Once a turn, a motor must interrupt a fixed light beam to show its home position. This part turns with the motor's hub and does that. Heights are from the hub's flat top, radii from the axis.
- Beam: at radius 63 mm, 12.1 mm below the hub's top.
- Hub: 64 mm across, with two M2.5 threads 28.5 mm out and 3.2 mm to either side of the middle line. A column's foot fills the top out to radius 22 mm.
- Fixed motor housing, to be cleared: radius 55.2 mm with its labels, top at -6.5 mm.
- Screw heads on a fixed connector box below reach up to -20 mm.
- Room: 75 mm radius; at most 14 mm above the hub, where a loader's fork passes.
- Speed: 5 rev/s.
- Clean-room air, 0 to 40 °C, wiped with isopropanol.
- Quantity: 300 a year.

The beam lies outside the housing and below its top, so the flag has to reach over the edge and down. A strip of 0.76 mm stainless 304 does it in one piece, laser-cut and bent, and needs no plating against isopropanol.

It drops 4.5 mm at radius 38 mm, runs 2.0 mm above the housing, and drops another 8 mm at radius 58 mm, 2.4 mm clear of the labels. The tip then lies 11.7 to 12.5 mm below the hub's top, with the beam at mid-thickness. It ends at radius 67 mm, 4 mm past the beam.

The strip is 6 mm wide. Its root widens to 13 mm for two 2.9 mm holes side by side, which keep it from swivelling.

The bends have a 0.8 mm inside radius. Only 2.1 mm stays straight between the first two, so a small forming tool makes them.

The part weighs about 2.2 g. At 5 rev/s it pulls with less than 0.0022 × 31.4² × 0.067 = 0.15 N.

The part in CadQuery (millimetres):

```python
"""Home flag."""

import cadquery as cq

CLEAR = {2.5: 2.9, 3: 3.4, 4: 4.5}
FLAG_T, FLAG_R, FLAG_X, FLAG_DROP = 0.76, 0.8, (25, 38, 58, 67), (4.5, 12.5)
FLAG_W, FLAG_ROOT, FLAG_SCREW_X, FLAG_SCREW_Y = 6, (8, 13), 28.5, 3.2
FLAG_HOLES = [(FLAG_SCREW_X, -FLAG_SCREW_Y), (FLAG_SCREW_X, FLAG_SCREW_Y)]

root, first, second, tip = FLAG_X
high, middle, low = (FLAG_T / 2 - drop for drop in (0, *FLAG_DROP))
half = FLAG_T / 2

# The two sides of the stepped sheet, with sharp corners
upper = [
    (root, high + half),
    (first + half, high + half),
    (first + half, middle + half),
    (second + half, middle + half),
    (second + half, low + half),
    (tip, low + half),
]
lower = [
    (root, high - half),
    (first - half, high - half),
    (first - half, middle - half),
    (second - half, middle - half),
    (second - half, low - half),
    (tip, low - half),
]
flag = cq.Workplane("XZ").polyline(upper + lower[::-1]).close().extrude(FLAG_W / 2, both=True)

# Bends: inside radius FLAG_R, outside radius one thickness more
inside = [lower[1], upper[2], lower[3], upper[4]]
outside = [upper[1], lower[2], upper[3], lower[4]]
for corners, radius in ((inside, FLAG_R), (outside, FLAG_R + FLAG_T)):
    for x, z in corners:
        flag = flag.edges(cq.selectors.NearestToPointSelector((x, 0, z))).fillet(radius)

plate = (
    cq.Workplane("XY")
    .box(*FLAG_ROOT, FLAG_T, centered=(False, True, False))
    .translate((root, 0, 0))
)
flag = (
    flag.union(plate)
    .faces(">Z")
    .workplane(origin=(0, 0, 0))
    .pushPoints(FLAG_HOLES)
    .hole(CLEAR[2.5])
)

result = flag
```
